There is a gap to bridge between an alumina insulator and the stainless steel body round it, with air on one side and ultra-high vacuum on the other. Your ring closes it, helium tight.

Datum is the shoulder on the insulator, 7.0 mm across, from which a stem of 5.88 mm (0.06 mm more when coated) runs into the vacuum. The body has an 8.5 mm bore round the stem and ends at 10.0 mm in a lip 9.3 mm outside. On the stem, a metal cap at 5 kV to your ring begins at 13.3 mm; leave at least 2 mm of open gap to it.

The ring holds the insulator against 10 N from a plug's pin and 1 bar of air. It sees a hundred bakes at 450 °C. In the furnace the stem points up. We make 400 a year and have no sheet-metal dies.

Steel and alumina differ too much to be joined directly, so the ring is Kovar, brazed to the one and welded to the other, with a long thin wall between.

The wall is 0.4 mm, or 0.33 mm measured square to the cone. A land of 6.0 mm bore grips the stem over 2.5 mm. A cone then widens the ring to 8.45 mm outside, and a straight part runs up the body's bore to a brim of 9.3 mm that lies on the lip. When the steel grows in the bake, bending fades over about √(4 × 0.4) = 1.3 mm, and the straight part is over 6 mm long, so the braze hardly feels it.

With the stem upright, the cone is also a funnel that holds the filler ring above the land. The brim's top is at 10.4 mm, 2.9 mm short of the live cap. Pin and air push with under 20 N, which is nothing for the lap.

It is turned outside while solid, then bored, as so thin a wall could not be gripped.

The model, in CadQuery:

```python
"""Transition ring."""

import cadquery as cq

PLAY = 0.05  # on diameter, in turned seats
FINE_EDGE = 0.15
SHELL_SEAT = 2  # from the body's air end, where LIP_END starts too, to the insulator's shoulder
BODY_BORE = 8.5
LIP_END = 12
STEM_SEAT_D = 6
SEAL_WALL = 0.4
RING_LAP, RING_CONE = 2.5, 1.2
RING_D, LIP_D = BODY_BORE - PLAY, BODY_BORE + 2 * SEAL_WALL
RING_BORE, RING_L = RING_D - 2 * SEAL_WALL, LIP_END - SHELL_SEAT + SEAL_WALL


def half_section(*corners):
    """A polygon from (diameter, z), to revolve."""
    return cq.Workplane("XZ").polyline([(d / 2, z) for d, z in corners]).close()


inside = [(STEM_SEAT_D, 0), (STEM_SEAT_D, RING_LAP), (RING_BORE, RING_LAP + RING_CONE), (RING_BORE, RING_L)]
outside = [(d + 2 * SEAL_WALL, z) for d, z in inside[:-1]]
lip = [  # lies on the end of the body's lip
    (RING_D, RING_L - SEAL_WALL),
    (LIP_D, RING_L - SEAL_WALL),
    (LIP_D, RING_L),
]

ring = (
    half_section(*outside, *lip, *reversed(inside))
    .revolve(360, (0, 0, 0), (0, 1, 0))
    .faces("<Z")
    .edges(cq.selectors.RadiusNthSelector(0))
    .chamfer(FINE_EDGE)
)

result = ring
```
